The rear wheel on each side of a pool cleaner carries the track round and is turned by it. The track is a rubber loop round this wheel and the front one, which has the same rim. It is 34 mm wide, with an inner radius of 80.3 mm as moulded. Its inner teeth are 4 mm deep, 28.5 mm wide and 70 to a turn; nothing else keeps it from running off sideways, and nothing but the two wheels tensions it. From the cleaner's middle, the wheel has x 155.5 to 189.5 for its rim. It sits on a tapered bush, 30.8 mm across at x 152 and 30.2 mm at x 184, with two keys 3 mm wide and 1.2 mm high at the inner end. A cap 38 mm across, at x 184.3, keeps both on the axle. A cover snaps on from outside by four barbs, 8 mm wide, on a skirt of 72.8 mm radius; they catch 7 mm behind the outer face. Set down full of water, the cleaner puts 50 N on each wheel. It must not trap water or air. 40,000 a year.

Acetal keeps its size in water and runs well against a wet rubber track, so I mould the wheel in it. The rim's radius is 81.2 mm, 0.9 mm over the loop's own, which stretches the track by 5.7 mm and tensions it.

Seventy grooves take the teeth. Every other one is closed inward and the rest outward, with 0.5 mm of play, so the wheel holds the track both ways. No groove is closed at both ends, so each can be formed by one half of the mould.

A 2.5 mm web at the inner face joins rim and hub, with eight ribs 14 mm high above it for the standing load. The bore follows the bush's taper and has slots for its two keys. Four channels in the rim end in ledges for the cover's barbs. They run out through the web, so the mould needs no slide there. Four 16 mm holes let water and air through, but they end 38 mm from the axis. With only the channels to drain the rim, a wheel that stops with them 45° from its lowest point would keep up to 18 mm of water there, but for what seeps past the cover's skirt; air could stay at the top in the same way. So the web also has twelve 6 mm holes, 69 mm from the axis, three evenly spaced between each two channels. At worst the wheel stops with its lowest point midway between two of them, and 72.8 - (69 × cos 11.25° + 3), or about 2 mm, stays.

The part in CadQuery (millimetres):

```python
"""Idler wheel. Its axis is z, and z is the brief's x: the distance from the cleaner's middle."""

import math
import cadquery as cq

WALL = 2.5
DRAFT, LEAST_DRAFT = 1, 0.55  # degrees, on moulded faces; the least on ribs, bosses and bores
GAP = 0.3  # between the hub and the axle's cap
BAND_R = 80.3
WHEEL_R = BAND_R + 0.9  # the loop is 5.7 shorter than its path, and stretches onto the wheels with about 12 N
WHEEL_TEETH = 70
TOOTH_DEPTH = 4
TOOTH_X = (158.5, 187)
WEB_X, RIM_X = 155.5, 189.5  # the wheel's inner and outer face
RIM_R = 72.8
HUB_R = 18
BUSH_R = 15.4
BARB_HALF = 4.5
BARB_DEPTH = 7
BUSH_X = 149.8
STUB_X = 184.3


def tan(degrees):
    return math.tan(math.radians(degrees))


def polar(radius, degrees):
    return radius * math.cos(math.radians(degrees)), radius * math.sin(math.radians(degrees))


SIDES = (-1, 1)


def turned(*outline):
    """A (radius, height) outline, revolved about z."""
    return cq.Workplane("XZ").polyline(outline).close().revolve(360, (0, 0, 0), (0, 1, 0))


def slab(x0, x1, y0, y1, z0, z1, draft=0.0):
    """A block with that plan at z0, that narrows toward z1."""
    less = abs(z1 - z0) * tan(draft)
    return (
        cq.Workplane("XY", origin=((x0 + x1) / 2, (y0 + y1) / 2, z0))
        .rect(x1 - x0, y1 - y0)
        .workplane(offset=z1 - z0)
        .rect(x1 - x0 - 2 * less, y1 - y0 - 2 * less)
        .loft(ruled=True)
    )


def around(feature, count, start=0.0):
    """Copies of a feature, evenly turned about z."""
    shape = feature.val()
    return cq.Workplane("XY").polarArray(0, start, 360, count).eachpoint(lambda loc: shape.moved(loc))


CROWN_TURN = 360 / WHEEL_TEETH  # from one groove to the next


def bush_taper(x):
    return (x - BUSH_X) * tan(LEAST_DRAFT)


def wheel_keys(grow):
    key = slab(BUSH_R - 1.5, BUSH_R + 1.2 + grow, -1.5 - grow, 1.5 + grow, BUSH_X + 1, BUSH_X + 9 + grow, draft=DRAFT)
    return around(key, 2)


def wheel_grooves(closed):
    """Every other groove is closed inward (0) or outward (1), so that the wheel holds the track's teeth both ways."""
    ends = (TOOTH_X[0] - 0.5, RIM_X + 1) if not closed else (TOOTH_X[1] + 0.5, WEB_X - 1)
    floor = BAND_R - TOOTH_DEPTH - 0.15 - 0.3 * closed
    start, end = [
        [(WHEEL_R + 1 + more, -2.2 - more), (WHEEL_R + 1 + more, 2.2 + more), (floor - more, 1.35 + more), (floor - more, -1.35 - more)]
        for more in (0, 0.33)
    ]
    groove = (
        cq.Workplane("XY", origin=(0, 0, ends[0]))
        .polyline(start).close()
        .workplane(offset=ends[1] - ends[0])
        .polyline(end).close()
        .loft(ruled=True)
    )
    return around(groove, WHEEL_TEETH // 2, CROWN_TURN * closed - 90)


def barb_channels():
    """They key the cover by its barbs, and end in a ledge for them. They run out through the web, so that the mould has no undercut."""
    ledge, end = RIM_X - BARB_DEPTH, WEB_X - 1
    radius = RIM_R + 1.3
    post = turned((0, ledge), (radius, ledge), (radius + (ledge - end) * tan(LEAST_DRAFT), end), (0, end))
    channel = post.intersect(slab(RIM_R - 2, 90, 0.3 - BARB_HALF, BARB_HALF - 0.3, ledge, end, draft=-LEAST_DRAFT))
    return around(channel, 4)


def make_idler_wheel():
    web, hub = WEB_X + WALL, BUSH_X + 2.2
    rim = [(WHEEL_R, WEB_X), (WHEEL_R, web), (WHEEL_R - 0.32, RIM_X), (RIM_R + 0.9, RIM_X), (RIM_R + 0.3, RIM_X - 1), (RIM_R, web)]
    boss = [(HUB_R, web), (HUB_R - 0.3, STUB_X - GAP), (BUSH_R - bush_taper(STUB_X - GAP), STUB_X - GAP), (BUSH_R - bush_taper(hub), hub), (HUB_R + 0.4, hub), (HUB_R + 0.5, WEB_X)]
    wheel = turned(*rim, *boss)
    wheel = wheel.cut(wheel_grooves(0)).cut(wheel_grooves(1)).cut(barb_channels())

    rib = slab(HUB_R - 1, RIM_R + 1, -0.9, 0.9, web - 1, web + 14, draft=LEAST_DRAFT)
    for s in SIDES:
        wheel = wheel.union(around(rib, 4, s * 14))

    below = cq.Workplane("XY", origin=(0, 0, WEB_X - 1))
    drain_holes = below.polarArray(30, 45, 360, 4).circle(8).extrude(WALL + 2)
    # these drain the rim between the channels
    rim_drains = (
        below.pushPoints([polar(69, quarter + a) for quarter in range(0, 360, 90) for a in (22.5, 45, 67.5)])
        .circle(3)
        .extrude(WALL + 2)
    )
    return wheel.cut(drain_holes).cut(rim_drains).cut(wheel_keys(0.1))


result = make_idler_wheel()
```
